The middle bay of a field robot holds its battery, and the cooling air of the whole body leaves through the bay's sides. This part closes one side.

Datum: the bay's vertical centreline and the deck's underside.

- M5 threads stand 163 mm to either side, 68, 132, 196 and 260 mm down, and 75 mm to either side, 321 mm down.
- Neighbouring panels begin 172 mm from the centreline. The body's floor is 340 mm down.
- A frame rail covers the inside down to 40 mm.
- A foam filter, 206 × 93 mm, is glued inside, centred, from 41 to 134 mm down.
- Let out 10 l/s without letting falling rain in.
- Tyres turn 13 mm outside the panel's face near its side edges.
- Hands meet the outer edge. IP54 is wanted for the body.
- Two a year.

Air must get out and rain must not fall in, so the openings face down under raised hoods. A turret press forms such louvres with a standard tool, and the same set-up punches the ten screw holes. That suits two panels a year.

The sheet is 2 mm 5052, 343 × 335 mm. Twelve louvres, 80 mm long and 6 mm high, stand in two columns at a pitch of 15 mm, all in front of the filter and below the frame rail. Each opens about 72 × 4 mm, together some 3,450 mm². At 10 l/s the air leaves at about 2.9 m/s.

The louvres are cut through the inner face from 45 to 130 mm down, which leaves 4 mm of sheet above and below them for the foam's glue. Set 6 mm higher, the top pair would reach up to 39 mm down, while the foam starts at 41 mm and the rail ends at 40 mm. Air and dust would then get past the foam through a 1 mm slit.

The louvres keep to the middle, so nothing but screw heads stands out near the tyres. The outer edge is broken on the router, and the panel is powder coated. Whether louvres and foam reach IP54 is still to be tested.

The part in build123d (millimetres):

```python
"""Vent panel.

x = 0 is the bay's centreline and y = 0 the panel's inner face; z runs up from the ground, with the deck's underside at 440.
"""

import math
from functools import cache
from build123d import *

THIN = 2
CLEAR = {2: 2.4, 3: 3.4, 4: 4.5, 5: 5.5, 6: 6.6, 8: 9, 16: 16.3, 22: 22.3}
TOP_Z = 440
BAY_X = 145
FRAME_SCREW = 18
DOOR_X = 171.5
PANEL_Z = 105
PANEL_ROWS = (180, 244, 308, 372)
PANEL_LOW_ROW = 119
LOUVRE_L, LOUVRE_W, LOUVRE_H = 80, 10, 6
SIDE_LOUVRES = [(x, 315 + 15 * k) for x in (-58, 58) for k in range(6)]  # 4 mm inside the foam's upper and lower edges
X, Y, Z = Vector(1, 0, 0), Vector(0, 1, 0), Vector(0, 0, 1)
SIDES = (-1, 1)
CUT = Mode.SUBTRACT


def spot(x, y, z, out=Z, across=None):
    """A place on a face, with its z pointing out of the work."""
    return Plane((x, y, z), x_dir=across, z_dir=out).location


def sunk(spots, depth):
    return [s * Pos(0, 0, -depth) for s in spots]


def outline(*corners):
    """A sketch through corners (x, y) or (x, y, radius)."""
    points, runs = [Vector(*c[:2]) for c in corners], []
    for k, corner in enumerate(corners):
        here, radius = points[k], corner[2] if len(corner) > 2 else 0
        back, on = (points[k - 1] - here).normalized(), (points[(k + 1) % len(points)] - here).normalized()
        half = math.radians(back.get_angle(on)) / 2
        reach, inset = radius / math.tan(half), radius / math.sin(half) - radius
        runs.append([here + back * reach, here + (back + on).normalized() * inset, here + on * reach] if radius else [here])
    edges = []
    for run, following in zip(runs, runs[1:] + runs[:1]):
        if len(run) == 3:
            edges.append(Edge.make_three_point_arc(*run))
        if (run[-1] - following[0]).length > 1e-6:
            edges.append(Edge.make_line(run[-1], following[0]))
    return Face(Wire(edges))


def mirrored(*corners):
    """The corners of an outline's right half, followed by those of its left half."""
    return [*corners, *[(-c[0], *c[1:]) for c in reversed(corners) if c[0]]]


def prism(axis, sketch, start, end, mode=Mode.ADD):
    """Extrudes a sketch along an axis. Its two coordinates are y, z for "x"; x, z for "y"; x, y for "z"."""
    plane, way = {"x": (Plane.YZ, X), "y": (Plane.XZ, Y), "z": (Plane.XY, Z)}[axis]
    extrude(sketch.moved(Pos(way * min(start, end)) * plane.location), amount=abs(end - start), dir=way, mode=mode)


def holes(spots, d, depth):
    with Locations(*sunk(spots, depth / 2)):
        Hole(d / 2, depth / 2)


DOOR_LOW_X = 75


@cache
def louvre_wedge():
    """The shape that the louvre tool raises, open along its -y side."""
    l, w = LOUVRE_L / 2, LOUVRE_W / 2
    with BuildPart() as wedge:
        prism("x", outline((-w, 0), (w, 0), (-w, LOUVRE_H)), -l, l)
        prism("y", outline(*mirrored((l, 0), (l - LOUVRE_H, LOUVRE_H))), -w, w, Mode.INTERSECT)
    return wedge.part


def louvres(spots):
    wedge = louvre_wedge()
    with Locations(*spots):
        add(wedge)
    with Locations(*sunk(spots, THIN)):
        add(wedge, mode=CUT)


CENTRE_CORNERS = mirrored((DOOR_X, PANEL_Z), (DOOR_X, TOP_Z))
CENTRE_HOLES = [(s * (BAY_X + FRAME_SCREW), z) for s in SIDES for z in PANEL_ROWS] + [(s * DOOR_LOW_X, PANEL_LOW_ROW) for s in SIDES]


def centre_panel():
    prism("y", outline(*CENTRE_CORNERS), -THIN, 0)
    holes([spot(x, -THIN, z, -Y) for x, z in CENTRE_HOLES], CLEAR[5], THIN)
    louvres([spot(x, -THIN, z, -Y, X) for x, z in SIDE_LOUVRES])


with BuildPart() as panel:
    centre_panel()

result = panel.part
```
